Background: each small gearbox in a robot vacuum cleaner has a compound gear next to the motor. The same gear serves two wheel drives and two brush drives, so 120,000 are needed a year.

Heights are in mm above the outside of the case's floor.
- Driven by an acetal pinion: 12 teeth, module 0.5, shift +0.3, axis 10.5 away, teeth from 2.8 to 7.8.
- Drives an acetal gear: 34 teeth, module 0.6, shift −0.3, axis 13.8 away, teeth from 8.2 to 12. Below that gear, down to 3.4, is its own pinion of 5.1 radius.
- Turns on a fixed 2 mm steel pin, between thrust pads 5 across at heights 3 and 14.
- The motor gives 6 mN m at 6,000 rpm, and 16 mN m stalled.
- Greased, closed case. The mould only opens and shuts.

The axis distances fix the teeth: 2 × 10.5 / 0.5 − 12 = 30 on the wheel, and 2 × 13.8 / 0.6 − 34 = 12 on the pinion. The shifts mirror those of the mating gears, which keeps the distances standard, and each tooth is thinned a little for backlash.

Both neighbours are acetal, so this gear is PA6; unlike plastics wear less on each other. With the motor stalled the pinion's teeth carry 16 × 2.5 / 3.6 = 11 N, or 11 / (0.6 × 3.8 × 0.3) = 16 MPa.

The wheel ends at 7, which is 1.2 below the next wheel. It is cored to a 2 mm web, so that rim and web cool alike. The hub leaves 0.15 at each thrust pad, and the bore has 0.1 of play on the pin. The gate stands on a pip 3.9 from the axis. Its inner edge, at 2.9, misses the 2.5 radius of the pad, so the gate mark cannot rub.

The part in build123d (millimetres):

```python
"""First gear."""

import math
from build123d import *

DRAFT = 0.6  # degrees
MODULES, PINION_TEETH, WHEEL_TEETH = (0.5, 0.6, 0.7, 0.8), 12, (30, 34, 36, 34)
SHIFT, THINNING = 0.3, 0.08  # in modules; each tooth is thinned for backlash
WHEEL_FACE = ((3.6, 7), (8.2, 12), (3.6, 7.6), (8.2, 13.4))
PINION_FACE = ((2.8, 7.8), (7, 13.4), (3.4, 8.2), (7.6, 13.6))
HUB_Z = (3.15, 13.85)
PIN_D = 2
GATE_X, GATE_PIP = (3.9, 3.9, 3.9, 7.6), 2  # each wheel's gate lies on a pip on its web, outside the thrust faces
CUT = Mode.SUBTRACT


def polar(r, degrees, centre=(0, 0)):
    return centre[0] + r * math.cos(math.radians(degrees)), centre[1] + r * math.sin(math.radians(degrees))


def discs(d, centres=((0, 0),)):
    with BuildSketch() as sketch:
        with Locations(*centres):
            Circle(d / 2)
    return sketch.sketch


def section(*points):
    """A closed outline; a pair of points in place of one is an arc through the first to the second."""
    edges, last = [], points[0]
    for point in (*points[1:], points[0]):
        if isinstance(point[0], tuple):
            edges.append(Edge.make_three_point_arc(last, *point))
            last = point[1]
        elif point != last:
            edges.append(Edge.make_line(last, point))
            last = point
    with BuildSketch() as sketch:
        make_face(edges)
    return sketch.sketch


def rise(sketch, z0, z1, draft=DRAFT, mode=Mode.ADD, on=Plane.XY):
    """Extrudes the outline from z0 to z1, narrowing by the draft on the way."""
    faces = [f if (f.normal_at().Z > 0) == (z1 > z0) else -f for f in sketch.faces()]
    return extrude([on.location * Pos(Z=z0) * f for f in faces], abs(z1 - z0), taper=draft, mode=mode)


def plate(sketch, z0, z1, mode=Mode.ADD, on=Plane.XY):
    return rise(sketch, z0, z1, 0, mode, on)


def holes(d, centres, z0, z1, on=Plane.XY):
    return plate(discs(d, centres), z0, z1, CUT, on)


def lead_in(d, centres, z, into, size=0.3):
    """Chamfers the mouths of holes that run from z in the direction into (1 or -1)."""
    rise(discs(d + 2 * size + 0.2, centres), z - 0.1 * into, z + into * (size + 0.05), 45, CUT)


def involute(module, teeth, shift):
    """Spur gear outline, 20 degrees, with a tooth on +x."""
    pressure = math.radians(20)
    r = module * teeth / 2
    base, tip, root = r * math.cos(pressure), r + module * (1 + shift), r - module * (1.25 - shift)

    def half(radius):
        roll = math.acos(min(base / radius, 1))
        return math.degrees((math.pi / 2 + 2 * shift * math.tan(pressure) - THINNING) / teeth + math.tan(pressure) - pressure - math.tan(roll) + roll)

    mid, points = 0.6 * base + 0.4 * tip, []
    for k in range(teeth):
        a = 360 * k / teeth
        points += [polar(root, a - half(base)), polar(base, a - half(base)), (polar(mid, a - half(mid)), polar(tip, a - half(tip))),
                   polar(tip, a + half(tip)), (polar(mid, a + half(mid)), polar(base, a + half(base))), polar(root, a + half(base))]
    return section(*points)


def pinion_teeth(stage):
    plate(involute(MODULES[stage], PINION_TEETH, SHIFT), *PINION_FACE[stage])


def wheel_teeth(stage, hub_d, cored_from):
    """The wheel of a stage, cored out from its lower (0) or upper (1) face."""
    z = WHEEL_FACE[stage][cored_from]
    plate(involute(MODULES[stage], WHEEL_TEETH[stage], -SHIFT), *WHEEL_FACE[stage])
    plate(discs(MODULES[stage] * (WHEEL_TEETH[stage] - 8.5)).cut(discs(hub_d)), z, WHEEL_FACE[stage][1 - cored_from] + (2 if cored_from else -2), CUT)


def gate_spot(stage):
    """The tip of the pip, on the wheel's cored side and level with the hub's end."""
    return GATE_X[stage], 0, HUB_Z[stage % 2]


def gate_pip(stage):
    x, y, tip = gate_spot(stage)
    rise(discs(GATE_PIP, [(x, y)]), WHEEL_FACE[stage][1 - stage % 2] + (2 if stage % 2 else -2), tip, 4)


stage = 0

with BuildPart() as gear:
    wheel_teeth(stage, 4.6, stage % 2)
    gate_pip(stage)
    pinion_teeth(stage + 1)
    plate(discs(4.4), *HUB_Z)
    holes(PIN_D + 0.1, [(0, 0)], *HUB_Z)
    lead_in(PIN_D + 0.1, [(0, 0)], HUB_Z[0], 1, 0.2)

result = gear.part
```
